- Closes the rear of a vehicle's electrical cabinet, toward the deck where pallets ride about 50 mm away. It must let a fan breathe.
- Datum: floor, centreline and the rear face of two mast feet.
- Mast posts' inner faces at ±510. A cross tube's rear face lies in the datum plane, from 690 high up; the tube's edges are rounded to 6.
- M5 threads in the feet at ±455, height 545, and ±495, heights 610 and 675.
- M6 cap screw heads, 10 in diameter, sit on the feet at ±490, height 560, and are undone from the deck side.
- The deck's front lip is 2.5 behind the datum. It hangs down to 516 between ±460, and to 473 beyond.
- Fan: centre 40 left, 612 high, opening 114.
- Fingers must not reach the fan.
- 40 a year.

Only 2.5 mm lies between the feet and the deck's lip, so this is flat sheet without flanges: 1.5 mm DC01, which leaves 1 mm free.

It is 1,016 wide, 2 short of each post. The top edge, at 694, laps 4 over the cross tube's rounded edge and covers the joint but for a slit of 0.3. The lower edge is at 482, behind the deck's lip at the ends and 34 below it in the middle, so no gap shows from the deck.

Nine slots, 120 x 6 at a pitch of 12, lie in front of the fan. They open about 6,400 mm², against some 10,200 for the fan's round opening, and are too narrow for fingers.

Six M5 screws hold the sheet to the mast's feet, three a side. Two holes of 13.5 leave the M6 heads free, so those screws can be undone with the wall in place. The laser cuts everything in one setting, and powder coating finishes it.

The part in CadQuery (millimetres):

```python
"""Back wall. Closes the cabinet toward the deck.

X points left from the centreline and Y up from the floor. Z = 0 is the face toward the deck; the face at Z = 1.5 lies on the mast's feet.
"""

import cadquery as cq

NOTCH_Z, SHEET = 472, 1.5
POST_W = 40
CABINET_TOP = 730
BRACKET_Y, BRACKET_ZS = 490, (205, 560)
BACK_WALL_SCREWS = [(s * y, z) for s in (-1, 1) for y, z in ((455, 545), (495, 610), (495, 675))]
FAN_AT = (40, 612)
FREE = {3: 3.4, 4: 4.5, 5: 5.5, 6: 6.6, 8: 9, 10: 11, 12: 13.5}
SIDES = (-1, 1)


def holes(places, d):
    """Cutters for through holes."""
    return cq.Workplane("XY").pushPoints(places).circle(d / 2).extrude(SHEET)


y0, y1 = NOTCH_Z + 10, CABINET_TOP - POST_W + 4

part = (
    cq.Workplane("XY", origin=(0, (y0 + y1) / 2, 0))
    .box(2 * 508, y1 - y0, SHEET, centered=(True, True, False))
    .edges("|Z")
    .fillet(3)
)
fan_slots = cq.Workplane("XY").center(*FAN_AT).rarray(1, 12, 1, 9).slot2D(120, 6).extrude(SHEET)

result = (
    part.cut(fan_slots)
    .cut(holes(BACK_WALL_SCREWS, FREE[5]))
    .cut(holes([(s * BRACKET_Y, BRACKET_ZS[1]) for s in SIDES], 13.5))
)
```
